A sprung flap under a robot's front cover swings on two of these, one at each side. They stay in sight below the hips.

- Each stands on the outer face of a 2 mm bracket ear, held by an M4 cap screw into a nut behind that ear.
- The flap's ear is 2 mm thick, with an 8.3 mm hole. Its inner face runs 0.5 mm from the bracket.
- The ear must swing 20° freely with the screw tight, and can't come off sideways.
- Radial load stays below 30 N in normal use.
- Indoors, no lubrication, wiped with cleaning agents.
- 300 a year.

The screw has to be tight while the flap stays loose, so the part is a shouldered bush. Its 8 mm journal is 3 mm long; with a 2 mm ear that leaves 1 mm of side play, however hard the screw is pulled.

The 18 mm head overlaps the ear's hole by nearly 5 mm all round, and the M4 screw's head bears on its outer face. The bore is 4.5 mm, a normal clearance for M4.

Stainless 303 turns freely and needs no coating, which would wear in the joint and show. The whole part comes off the bar in one go: turned, drilled and parted off. A 0.3 mm chamfer leads the journal into the ear.

CAD program (OpenSCAD, mm):

```openscad
// Flap pivot.

$fn = 96;

bore_radius = 2.25;
neck_radius = 4;
neck_height = 3;
neck_chamfer = 0.3;
head_radius = 9;
head_chamfer = 0.5;
height = 9;

// Revolves a profile of (radius, z) corners.
module turned(profile) {
    rotate_extrude() polygon(profile);
}

turned([
    [bore_radius, 0],
    [neck_radius - neck_chamfer, 0],
    [neck_radius, neck_chamfer],
    [neck_radius, neck_height],
    [head_radius, neck_height],
    [head_radius, height - head_chamfer],
    [head_radius - head_chamfer, height],
    [bore_radius, height]
]);
```
